Soft cover for the steel rod that comes to rest on top of a stone when a lifting clamp is lowered.

- The rod is 10 mm in diameter and powder coated. Its straight part is 87.5 mm long, with a slight bend at each end. Past each bend it runs on for 37 mm, turned up by 5.5°, with a support 11 mm from the bend.
- The rod tips with the clamp's jaws. When they are 235 mm apart, the straight part slopes by 13.6°. The end that goes down is free; the other holds a spring.
- Supports are already welded to the rod beyond both bends, so nothing can be slid on from an end.
- A second covered rod crosses beside this one. The two rods' axes lie in parallel planes 17.5 mm apart, and the covers must pass without touching.
- Load: the clamp's weight, about 9 kg, set down by hoist on rough stone.
- Rain, sun and stone dust.
- 4,000 a year, too few to justify a tool for so simple a part.

Stock EPDM hose stands up to sun and rain and needs no mould, only a saw. A 10 mm bore fits the rod. An outside diameter of 16 mm gives 3 mm of rubber under the steel and leaves 1.5 mm between the two covers as they pass.

I cut it to 85 mm, which covers nearly all the straight part and stops short of the bends, where the hose would want to lift. Because the supports block both ends, the fitter slits this piece lengthwise with a knife, opens it round the coated rod and glues it shut with the slit on top, away from the stone. The piece itself stays a plain tube.

This piece alone doesn't keep steel off the widest stones. At a slope of 13.6° the rod's free end reaches 44.7 sin 13.6° + 37 sin 8.1° + 5 cos 8.1° = 20.7 mm below the middle of the rod's axis, and the 85 mm piece only 42.5 sin 13.6° + 8 cos 13.6° = 17.8 mm, so bare rod would land first, by 2.9 mm. That would begin with the jaws about 220 mm apart. The free end therefore gets its own 15 mm piece of the same hose, pushed on outside the support and glued flush with the rod's end, which puts 3 mm of rubber under the steel there too. Of the 26 mm from the support's middle to the rod's end, the support and its weld take 9 mm, so the piece fits with 2 mm to spare. It needs no slit. With a support between the two, it is a separate part, and I ask the clamp's designer to list it, one to each rod: 16 mm outside, 10 mm bore, 15 mm long. The model below is the 85 mm piece.

The part in CadQuery (millimetres):

```python
"""Sleeve."""

import cadquery as cq

ROD_D = 10
SLEEVE_D, SLEEVE_L = 16, 85  # hose, slit along its top with a knife and glued shut round the coated rod

result = (
    cq.Workplane("XY")
    .circle(SLEEVE_D / 2)
    .circle(ROD_D / 2)
    .extrude(SLEEVE_L / 2, both=True)
)
```
